- Insulates the winding from the earthed iron in one stator slot. Twelve slots a motor, 36,000 a year.
- Datum: rotor axis; the slot is symmetrical about a radius.
- Slot: sides from 14.76 to 22.1 mm from the axis, 4.2 mm wide at the inner end and 8.1 mm at the outer; corners 0.25 mm. Its bottom is 1.1 mm deeper in the middle, where tongues of the end plates reach in. Its mouth toward the axis is 2 mm wide, and the teeth's shoes slope out to 15.05 mm from the axis there.
- Iron: 26 mm long. A plastic end plate, 1.5 mm thick, lies on each end, with a window that continues the slot but has 0.5 mm corners.
- A winding needle works through the mouth after the part is in. Then a wedge, 3.5 × 0.5 mm, slides in and shuts the slot.
- The winding is at mains potential and is tested at 1,500 V to the iron. It is varnished and baked.

Every tenth of a millimetre of insulation costs copper, so this is film and not a moulding. PET of 0.25 mm is die-cut from strip and creased, then pushed in from the end.

- **Length 29 mm:** the iron's 26 mm and both end plates. The film therefore covers the iron's sharp edges and runs 1.5 mm past them at each end, which lengthens the path a spark would have to take.
- **One piece round the slot:** bottom, both sides and a lip folded over each tooth's shoe. There is no joint facing the iron.
- **Lips:** they stop at the 2 mm mouth and leave the needle's way free. The wedge later lies on them.
- **Fit:** 0.03 mm of play to the slot's sides. The creases are 0.5 mm outside and clear the slot's 0.25 mm corners. With the same play they also clear the windows' 0.5 mm corners, so they must not be sharper.

The model, in CadQuery:

```python
"""Slot liner. Polyester film that lines the slot from one tooth's shoe to the next."""

import math
import cadquery as cq

LAMINATION, LAMINATIONS = 0.5, 52
STACK = LAMINATION * LAMINATIONS  # stacked to this height within 0.25, by a sheet more or less
SLOTS = 12
TOOTH = 3.6
SLOT_OPENING = 2
SHOE_TOP = 14.8
SLOT_BOTTOM = 22.4
END_PLATE = 1.5
LINER = 0.25
LINER_PLAY = 0.03
LINER_LENGTH = STACK + 2 * END_PLATE  # in one length, 1.5 past the iron at each end


def slope(height, degrees):
    return height * math.tan(math.radians(degrees))


SLOT_HALF = 180 / SLOTS


def slot_side():
    """Half a slot beside the tooth on +x, from the slot's opening to the middle of its bottom."""
    mouth = slope(SHOE_TOP, SLOT_HALF) - SLOT_OPENING / 2 / math.cos(math.radians(SLOT_HALF))
    return [(SHOE_TOP, mouth), (SHOE_TOP, TOOTH / 2), (SLOT_BOTTOM, TOOTH / 2), (SLOT_BOTTOM, slope(SLOT_BOTTOM, SLOT_HALF))]


SLOT_LIP, _, SLOT_CHORD, _ = (
    x * math.cos(math.radians(SLOT_HALF)) + y * math.sin(math.radians(SLOT_HALF)) for x, y in slot_side()
)
LINER_FROM, LINER_TO = SLOT_LIP + LINER_PLAY, SLOT_CHORD - LINER_PLAY


def liner_side(inset):
    """One side of the liner's section: the lip's end, the fold at the tooth's shoe and the fold at the slot's bottom."""
    def beside_tooth(x):
        return x, slope(x, SLOT_HALF) - (TOOTH / 2 + LINER_PLAY + inset) / math.cos(math.radians(SLOT_HALF))

    return [(LINER_FROM + inset, SLOT_OPENING / 2), beside_tooth(LINER_FROM + inset), beside_tooth(LINER_TO - inset)]


def both_sides(points):
    return points + [(x, -y) for x, y in reversed(points)]


def folds_at(body, points):
    return body.edges("|Z").filter(
        lambda e: any(math.dist((e.Center().x, e.Center().y), p) < 0.01 for p in points)
    )


outer, inner = both_sides(liner_side(0)), both_sides(liner_side(LINER))
liner = cq.Workplane("XY").polyline(outer[::-1] + inner).close().extrude(LINER_LENGTH)
liner = folds_at(liner, outer[1:-1]).fillet(2 * LINER)
liner = folds_at(liner, inner[1:-1]).fillet(LINER)

result = liner
```
